One side of a drone's tilting camera turns on a ball bearing, 10 × 19 × 5 mm, that sits in the camera's housing; we need the pivot that carries this bearing from the yoke, 100 a year. From the outer face of the yoke's boss, which is 25 mm across, a reamed 12 mm hole goes 4 mm through, and the bearing lies between 4.7 and 9.7 mm inward; two M2 threads lie on a 19 mm circle in that face, and a cover leaves 4.5 mm of room outside it. Three camera leads pass through the middle with their plugs on, each plug 5 × 3 mm in section, inside a soft liner with 6.4 mm bore and 8 mm outside. The camera swings through 110° and loads the pivot with about 6 N at touchdown.

The load is trifling; the plugs set the size. The liner is squeezed into a 7.7 mm bore, which narrows its own bore to about 6.0 mm; a plug's diagonal of 5.8 mm still passes. The pivot keeps a wall of 1.15 mm under the bearing.

Aluminium 6061-T6 is turned from bar. Journal, neck and flange come from one chucking, so the bearing runs true to the reamed hole.

The journal measures 9.99 mm, a sliding fit, so that the pivot can be put in last from outside. Its shoulder stops 0.3 mm short of the bearing. The bearing can therefore float, and the tilt motor on the other side alone fixes the camera sideways. The neck is 11.96 mm in the 12 mm hole.

A flange 24 mm across and 1.5 mm thick seats on the boss and takes two M2 screws, whose heads still fit under the cover. The bore's outer mouth is chamfered for the liner.

The model, in CadQuery:

```python
"""Tilt pivot. Screwed to the cheek, on whose boss z = 0 lies; the journal points to -z."""

import math
import cadquery as cq

M2_CLEAR = 2.4
LEAD_IN = 0.5
RUNNING = 0.04
BALL_HALF = 26.3
CHEEK_IN = 27
PIVOT_BEARING = (10, 19, 5)
PIVOT_NECK, PIVOT_BORE, PIVOT_FLANGE_D, PIVOT_FLANGE_T, PIVOT_CIRCLE = 12, 7.7, 24, 1.5, 19
PIVOT_WALL = 4
PIVOT_FLOAT = 0.3
PIVOT_EDGE = 0.3


def circle_of(diameter, count=4, start=45):
    return [(diameter / 2 * math.cos(a), diameter / 2 * math.sin(a)) for a in (math.radians(start + 360 * k / count) for k in range(count))]


def turned(*profile):
    """A half section (radius, z) for a revolve about z."""
    return cq.Workplane("XZ").polyline(profile).close()


journal, neck, flange, bore = PIVOT_BEARING[0] / 2 - 0.005, (PIVOT_NECK - RUNNING) / 2, PIVOT_FLANGE_D / 2, PIVOT_BORE / 2
shoulder = BALL_HALF + PIVOT_FLOAT - CHEEK_IN - PIVOT_WALL
end = shoulder - PIVOT_FLOAT - PIVOT_BEARING[2]
pivot = (
    turned(
        (bore, end),
        (journal - PIVOT_EDGE, end),
        (journal, end + PIVOT_EDGE),
        (journal, shoulder),
        (neck - PIVOT_EDGE, shoulder),
        (neck, shoulder + PIVOT_EDGE),
        (neck, 0),
        (flange, 0),
        (flange, PIVOT_FLANGE_T),
        (bore + LEAD_IN, PIVOT_FLANGE_T),
        (bore, PIVOT_FLANGE_T - LEAD_IN),
    )
    .revolve(360, (0, 0, 0), (0, 1, 0))
    .faces(">Z")
    .workplane(origin=(0, 0, 0))
    .pushPoints(circle_of(PIVOT_CIRCLE, 2, 90))
    .hole(M2_CLEAR)
)

result = pivot
```
